A 3.75 t welding machine, work included, stands on ten levelling feet. Design the piece that joins a foot to the bed.

The bed beam is a steel tube, 100 mm wide with an 8 mm wall, and its flat underside is free for you. The foot has an M20 stud, which must stand 100 mm to the side of the beam's centreline, so that the lock nut can be reached from above with a 30 mm spanner. Nothing should stick out past the beam's other side, where cross tubes are welded in.

An even share is 3.7 kN. On a bad floor, count on three times that. The stud carries the load through its thread and is turned to level the bed. Number needed: 120 a year.

The foot pushes up 50 mm outside the beam's face, so this piece is a short cantilever. I make it a 20 mm S235 plate, 120 mm wide. At three shares, 11,000 N x 50 mm over 120 x 20²/6 gives 69 MPa at the beam's face, well below yield.

The same thickness gives the M20 thread eight turns, so no nut has to be welded on. The lock nut sits on top, and 33 mm remains between its corners and the beam for the spanner.

The plate is 195 mm long. It runs under the full 100 mm of the beam, which gives long welds, and ends 45 mm past the stud. It stops flush with the beam's inner face. Laser cutting gives outline and hole in one pass, with 15 mm corner radii that spare shins. The thread is tapped afterwards.

The model, in CadQuery:

```python
"""Foot plate."""

import cadquery as cq

BED_TUBE = (100, 200, 8)
FOOT_REACH = 100
FOOT_T = 20

x0, x1 = -BED_TUBE[0] / 2, FOOT_REACH + 45

result = (
    cq.Workplane("XY")
    .center((x0 + x1) / 2, 0)
    .rect(x1 - x0, 120)
    .extrude(FOOT_T)
    .edges("|Z")
    .fillet(15)
    .cut(cq.Workplane("XY").center(FOOT_REACH, 0).circle(20 / 2).extrude(FOOT_T))
)
```
